This is the first reduction wheel after the motor in a small servo, turning at up to 4,750 rpm and passing on 0.042 N m at stall. It rests on a fixed 6 mm thrust flange, which is the zero level. A motor pinion of 9 teeth, module 0.3, 20 degree pressure angle, profile shift +0.4, drives it on 7.8 mm centres at 4.78 to 1, with teeth from -0.6 to 1.2 mm and a tooth force of 7 N. The next, slower pinion is pressed into it from above: a plain hardened stub, 2.78 mm across, with a shoulder at 1.0 mm. Another wheel passes overhead at 1.35 mm, and the housing comes within 6.8 mm of the axis. It runs in grease, and we make 20,000 a year.

With only 7 N on a tooth, this wheel needs no hardening. Brass C360 can be turned, reamed and hobbed from bar and is then finished.

The ratio gives 43 teeth. A profile shift of -0.4 balances the pinion's +0.4 on 7.8 mm centres and keeps the tips at 13.26 mm, 0.17 mm clear of the housing. The teeth are thinned by 0.03 mm for backlash.

The shoulder on the stub sets the thickness at 1 mm. That leaves 0.35 mm below the wheel overhead. The hole is 2.75 mm, nominally 0.03 smaller than the stub, so the press alone carries the 0.042 N m. A 0.1 mm chamfer on the upper side leads the stub in; the lower face stays flat to run on the flange.

CAD program (FreeCAD, mm):

```python
"""First wheel."""

import math
import FreeCAD as App
import Part
from FreeCAD import Vector

WHEEL_1 = (0.3, 43, -0.4)
PRESSURE_ANGLE = 20
WHEEL_THINNING = 0.03
FACE_1 = 1
PRESS_1 = 0.03
STUB_1 = (2.75 + PRESS_1, 2.75, 2.7)
EDGE_BREAK = 0.1


def tan(degrees):
    return math.tan(math.radians(degrees))


def polar(radius, degrees):
    return Vector(radius * math.cos(math.radians(degrees)), radius * math.sin(math.radians(degrees)), 0)


def tip_d(gear):
    module, teeth, shift = gear
    return module * (teeth + 2 + 2 * shift)


def root_d(gear):
    module, teeth, shift = gear
    return module * (teeth - 2.5 + 2 * shift)


def base_d(gear):
    return gear[0] * gear[1] * math.cos(math.radians(PRESSURE_ANGLE))


def half_tooth(gear, radius, thinning):
    """Half the angle that a tooth takes up at this radius."""
    module, teeth, shift = gear
    involute = lambda angle: math.tan(angle) - angle
    at_pitch = (math.pi / 2 + 2 * shift * tan(PRESSURE_ANGLE) - thinning / module) / teeth
    return math.degrees(at_pitch + involute(math.radians(PRESSURE_ANGLE)) - involute(math.acos(min(base_d(gear) / 2 / radius, 1))))


def spline(points):
    curve = Part.BSplineCurve()
    curve.interpolate(points)
    return curve.toShape()


def gear_outline(gear, thinning):
    """Involute teeth with round roots, one tooth on +x."""
    module, teeth, _ = gear
    tip, root, pitch = tip_d(gear) / 2, root_d(gear) / 2, 360 / teeth
    foot = max(base_d(gear) / 2, root + 0.3 * module)
    flank = [(r, half_tooth(gear, r, thinning)) for r in (foot + (tip - foot) * k / 4 for k in range(5))]
    edges = []
    for at in (k * pitch for k in range(teeth)):
        rising, falling = [polar(r, at - a) for r, a in flank], [polar(r, at + a) for r, a in flank[::-1]]
        edges += [
            spline(rising),
            Part.Arc(rising[-1], polar(tip, at), falling[0]).toShape(),
            spline(falling),
            Part.Arc(falling[-1], polar(root, at + pitch / 2), polar(foot, at + pitch - flank[0][1])).toShape(),
        ]
    return Part.Face(Part.Wire(edges))


def mouth(d, width):
    """The cone that chamfers a hole whose mouth looks up from z = 0."""
    return Part.makeCone(d / 2, d / 2 + width, width, Vector(0, 0, -width))


wheel = gear_outline(WHEEL_1, WHEEL_THINNING).extrude(Vector(0, 0, FACE_1))
wheel = wheel.cut(Part.makeCylinder(STUB_1[1] / 2, FACE_1))
wheel = wheel.cut(mouth(STUB_1[1], EDGE_BREAK).translated(Vector(0, 0, FACE_1)))

result = wheel
Part.show(result)
```
